Please design the propeller that turns clockwise, seen from above, on a 106 g toy quadcopter. Datum: top of its drive adapter, z up.
- Adapter: hexagon, 3.43 mm across flats at z 0 and 3.58 mm at z -7, where a round shoulder begins. A 1.7 x 5 mm screw enters its top; the head is 3.2 mm wide and 1.4 mm high.
- Guard: rim inside radius 68.4 mm, from z -1.7 to 0.1. Spoke tops are at z -7.2 from radius 19 to 60 mm, and rise from there to the rim. Round the hub a ring rises to z -6.1, with a 3.7 mm inside radius.

At 6,350 rpm it should lift 0.42 N for at most 5 mN m. Children's fingers and furniture will meet the blades. The craft also uses propellers of the other hand, so users must be able to tell them apart. 200,000 a year.

Blades that hit fingers and chairs should bend, so the propeller is moulded in polypropylene.

Two blades reach 63.8 mm, over 4 mm inside the guard's rim. They are 18 mm wide at radius 15 mm and 11 mm at the tip, and their angle, taken from edge to edge, falls from about 20.5° to 9.5° because the outer part moves faster. Thickness goes from about 1.2 mm to 0.85 mm. The edges are 0.8 mm thick and the tip corners have a 3 mm radius, to blunt them. The wide trailing corner hangs lowest and clears the spokes by about 1.8 mm.

The hub's stem is 6 mm across, to fit inside the guard's ring. Its tapered hexagonal socket has about 0.04 mm play on each side and takes the torque, so the screw bears only the lift. The screw head is sunk in a 3.8 mm well. A small pip on each blade marks the clockwise hand.

The model, in CadQuery:

```python
"""Propeller CW."""

import math
import cadquery as cq

FINE_DRAFT = 0.6
CLEAR = 1.9
WELL_D = 3.8
PIP_D = 1
PIP_H = 0.35
BLADE_PIP_AT = 9
ADAPTER_AF = 3.5
PROP_R = 64
HUB_D, HUB_FROM, HUB_TO, COLLAR_D, COLLAR_TO, STEM_D, STEM_FROM, HUB_FLOOR = 8.6, -2.4, 2, 5.8, 2.8, 6, -6.7, 1
BLADE_PLAN = [(2, -3.6), (15, -4.5), (PROP_R - 0.3, -5.1), (PROP_R - 0.3, 5.8), (15, 13.4), (4.5, 3.4), (2, 3.4)]  # the straight edge leads
BLADE_TIP_R = 3
BLADE_HEIGHT, BLADE_PITCH = [(0, 0), (16, 0.4), (66, 1.2)], [(0, 0), (8, 15), (16, 19), (36, 16.5), (66, 11.5)]
BLADE_THICKNESS, BLADE_CAMBER, BLADE_STEP = [(0, 2), (16, 1.2), (36, 0.95), (66, 0.85)], [(0, 0), (16, 0.014), (66, 0.022)], 5.5
BLADE_EDGE = 0.8  # land of the leading and trailing edge


def along(table, s, first_slope=0.0):
    """A table's size at s, on a smooth curve that doesn't overshoot its rows."""
    rates = [(q[1] - p[1]) / (q[0] - p[0]) for p, q in zip(table, table[1:])]
    slopes = [first_slope, *(2 * p * q / (p + q) if p * q > 0 else 0 for p, q in zip(rates, rates[1:])), 0]
    k = min(max(sum(row[0] <= s for row in table) - 1, 0), len(rates) - 1)
    step = table[k + 1][0] - table[k][0]
    t = min((s - table[k][0]) / step, 1)
    return (1 - t) ** 2 * ((1 + 2 * t) * table[k][1] + t * step * slopes[k]) + t * t * ((3 - 2 * t) * table[k + 1][1] + (t - 1) * step * slopes[k + 1])


def pip(x, z):
    root_r = PIP_D / 2 + 2 * PIP_H * math.tan(math.radians(15))
    return cq.Workplane(obj=cq.Solid.makeCone(root_r, PIP_D / 2, 2 * PIP_H, cq.Vector(x, 0, z - PIP_H), cq.Vector(0, 0, 1)))


def blade_height(r, y):
    """The blade's middle surface at radius r, y behind the radius."""
    return along(BLADE_HEIGHT, r) - y * math.tan(math.radians(along(BLADE_PITCH, r, 2.5))) - along(BLADE_CAMBER, r) * y * (y - 4) / 2


def blade_section(r):
    lead, trail, thickness = -5.6, 16 - 8 * r / PROP_R, along(BLADE_THICKNESS, r)
    spots = [(lead + k * (trail - lead) / 3, t) for k, t in enumerate((BLADE_EDGE, thickness, (3 * thickness + BLADE_EDGE) / 4, BLADE_EDGE))]
    upper, lower = ([cq.Vector(r, y, blade_height(r, y) + s * t / 2) for y, t in spots] for s in (1, -1))
    curve = lambda points: cq.Edge.makeSpline(points, parameters=[0, 1, 2, 3])
    return cq.Wire.assembleEdges([curve(upper), cq.Edge.makeLine(upper[-1], lower[-1]), curve(lower[::-1]), cq.Edge.makeLine(lower[0], upper[0])])


def plain_propeller():
    """Two blades that turn clockwise, on their hub."""
    plan = (
        cq.Sketch()
        .polygon([*BLADE_PLAN, BLADE_PLAN[0]])
        .vertices(">X").fillet(BLADE_TIP_R)
        .reset()
        .vertices(">Y").fillet(1.5)
        .reset()
    )
    loft = cq.Solid.makeLoft([blade_section(k * BLADE_STEP) for k in range(int(PROP_R / BLADE_STEP) + 2)])
    blade = (
        cq.Workplane("XY", origin=(0, 0, -12))
        .placeSketch(plan)
        .extrude(24)
        .intersect(cq.Workplane(obj=loft))
        .cut(cq.Workplane("XY", origin=(0, 0, -5)).circle(COLLAR_D / 2).extrude(10))
    )

    hub_points = [(CLEAR / 2, 0), (0, 0), (0, STEM_FROM), (STEM_D / 2, STEM_FROM), (STEM_D / 2 + 0.1, HUB_FROM - 1), (HUB_D / 2 - 0.05, HUB_FROM), (HUB_D / 2, 0), (HUB_D / 2 - 0.05, HUB_TO),
                  (COLLAR_D / 2 + 0.05, HUB_TO), (COLLAR_D / 2, COLLAR_TO), (WELL_D / 2, COLLAR_TO), (WELL_D / 2 - 0.05, HUB_FLOOR), (CLEAR / 2, HUB_FLOOR)]
    hub = (
        cq.Sketch()
        .polygon([*hub_points, hub_points[0]])
        .vertices(cq.selectors.NearestToPointSelector((HUB_D / 2 - 0.05, HUB_TO, 0))).fillet(0.7)
        .reset()
        .vertices(">Y").fillet(0.35)
        .reset()
    )

    # socket for the adapter's hexagon
    socket = (
        cq.Workplane("XY", origin=(0, 0, STEM_FROM))
        .polygon(6, (ADAPTER_AF + 0.16) / math.cos(math.radians(30)))
        .extrude(-STEM_FROM, taper=FINE_DRAFT)
    )
    return (
        cq.Workplane("XZ")
        .placeSketch(hub)
        .revolve(360, (0, 0, 0), (0, 1, 0))
        .union(blade)
        .union(blade.rotate((0, 0, 0), (0, 0, 1), 180))
        .cut(socket)
    )


blade_pip = pip(BLADE_PIP_AT, blade_height(BLADE_PIP_AT, 0) + along(BLADE_THICKNESS, BLADE_PIP_AT) / 2)

result = (
    plain_propeller()
    .union(blade_pip)
    .union(blade_pip.rotate((0, 0, 0), (0, 0, 1), 180))
)
```
